- Covers a loudspeaker and a fan that work through the floor plate of a robot's body, about 550 mm above the ground. Sound and air must pass; children's fingers must not.
- Datum: the centre of the plate's underside. The plate is 4 mm thick.
- Loudspeaker: an 86 mm opening at (0, -35). Four M4 threads, 7 mm deep, in its frame above the plate, at 36.8 mm each way from that centre.
- Fan: a 56 mm opening at (0, 55). Four M4 threads at 25 mm each way from that centre.
- Free room under the plate: 95 mm to each side, 135 toward -y and 140 toward +y.
- Load: a 50 N poke anywhere.
- Damp air and splashes from below.
- Yearly need: 60.

One flat plate covers both openings, and its eight screws also hold the loudspeaker and the fan, so neither needs fixings of its own. It is 130 × 190 mm of 3 mm aluminium, laser-cut, tumbled and black anodised.

The openings are slots 4 mm wide at a pitch of 8: eight of 76 mm for the loudspeaker and five of 52 mm for the fan. A small child's finger doesn't enter 4 mm. About 40% of each opening stays free, which is the price of that guard.

The longest bars are 76 mm long and 4 × 3 mm in section. A 50 N poke in the middle of one, held at both ends, gives 50 × 76 / 8 = 475 N mm on 6 mm³, or 79 MPa. The alloy yields at about 276 MPa.

The screw holes are 4.5 mm and keep at least 4.5 mm from the slots.

The model, in build123d:

```python
"""Grille. Its lower face is on z = 0; its upper face, on z = 3, lies against the floor plate's underside, the brief's datum."""

from math import cos, radians, sin
from build123d import *

CORNERS = [(-1, -1), (1, -1), (-1, 1), (1, 1)]
CLEAR = {2.5: 2.9, 3: 3.4, 4: 4.5, 5: 5.5, 6: 6.6, 8: 9, 10: 11}
PLATE_T = 4
FLOOR_Z = 549
FLOOR_TOP = FLOOR_Z + PLATE_T
GRILLE, GRILLE_T, SPEAKER_Y, FAN_Y = (130, 190), 3, -35, 55
DOWN = (Align.CENTER, Align.CENTER, Align.MAX)
FLIP = Rot(180, 0, 0)


def circle_of(count, pcd, z=0, start=45):
    return [Pos(pcd / 2 * cos(a), pcd / 2 * sin(a), z) for a in (radians(start + 360 * k / count) for k in range(count))]


def four(x, y, z=0):
    return [Pos(sx * x, sy * y, z) for sx, sy in CORNERS]


def on(frames, places):
    """Each of the places in each of the frames."""
    frames, places = (v if isinstance(v, list) else [v] for v in (frames, places))
    return [frame * place for frame in frames for place in places]


def raised(places, height):
    return on(places, Pos(0, 0, height))


def behind(places, thickness):
    """The same holes, seen from the far side of a wall."""
    return on(places, Pos(0, 0, -thickness) * FLIP)


SPEAKER, FAN = Pos(0, SPEAKER_Y, FLOOR_TOP), Pos(0, FAN_Y, FLOOR_TOP)
SPEAKER_HOLES, FAN_HOLES = circle_of(4, 104), four(25, 25)
GRILLE_SCREWS = behind(on(SPEAKER, SPEAKER_HOLES) + on(FAN, FAN_HOLES), PLATE_T + GRILLE_T)


def drill(places, d, depth, above=0):
    with Locations(*raised(places, above)):
        Cylinder(d / 2, depth + above, align=DOWN, mode=Mode.SUBTRACT)


with BuildPart() as grille:
    with BuildSketch():
        RectangleRounded(*GRILLE, 12)
        with Locations((0, SPEAKER_Y)), GridLocations(0, 8, 1, 8):
            SlotOverall(76, 4, mode=Mode.SUBTRACT)
        with Locations((0, FAN_Y)), GridLocations(0, 8, 1, 5):
            SlotOverall(52, 4, mode=Mode.SUBTRACT)
    extrude(amount=GRILLE_T)
    drill(on(Pos(0, 0, GRILLE_T - FLOOR_Z), GRILLE_SCREWS), CLEAR[4], GRILLE_T)

result = grille.part
```
